- Leads plastic pellets by gravity from a receiver down to a vertical extruder screw on a robot.
- Datum: the screw's axis.
- Lower end: a socket in a block of 6061 aluminium, 32.5 mm in diameter and 10 deep, rising outward at 45°. Its floor is 49.5 mm from the axis; the passage beyond is 28 mm.
- Upper end: the receiver's outlet, 32 mm bore and 40 deep, which must stand upright.
- The receiver is 130 mm across and must clear the screw's drive, 80 mm square about the axis.
- Pellets slide from a slope of 30° on.
- Load: receiver of 1.5 kg and its hose, 80 N in all at up to 250 mm from the block.
- 200 a year.

The pipe has to turn from 45° to upright without a ledge where pellets could hang. One bent tube does that: 32 × 2 mm, whose 28 mm bore runs on flush into the block's passage.

I choose 6061 in the T4 state, which still bends well and can be welded to the block. The bend is 45° on a radius of 80 mm, 2.5 diameters, made over a mandrel so that the bore stays round.

The lower straight is 60 mm, of which 10 sit in the socket. It carries the receiver's axis out to 115 mm from the screw. Half the receiver and half the drive take 105, so 10 mm stay free. The upper straight is 42 mm and fills the 40 mm outlet.

The load brings 80 N × 0.25 m = 20 N m on 1,330 mm³, or 15 MPa.

The model, in build123d:

```python
"""Feed pipe, from the middle of its lower end, which stands on the socket's floor 49.5 from the screw's axis.
z runs up the lower straight, which lies at 45 degrees once fitted; the bend turns toward +y, which brings the upper end upright."""

import math
from build123d import *

def up(z, spin=0):
    return Pos(0, 0, z) * Rot(0, 0, spin)


FEED_SLOPE = 45
FEED_PIPE, FEED_BEND, FEED_RUN, FEED_RISE = (32, 2), 80, 60, 42
FEED_TANGENT = FEED_BEND * math.tan(math.radians(FEED_SLOPE / 2))
FEED_END = up(FEED_RUN + FEED_TANGENT) * Rot(-FEED_SLOPE, 0, 0) * up(FEED_TANGENT + FEED_RISE)
CUT = Mode.SUBTRACT

d, wall = FEED_PIPE
with BuildPart() as pipe:
    with BuildLine(Plane.YZ):
        FilletPolyline((0, 0), (0, FEED_RUN + FEED_TANGENT), tuple(FEED_END.position)[1:], radius=FEED_BEND)
    with BuildSketch():
        Circle(d / 2)
        Circle(d / 2 - wall, mode=CUT)
    sweep()

result = pipe.part
```
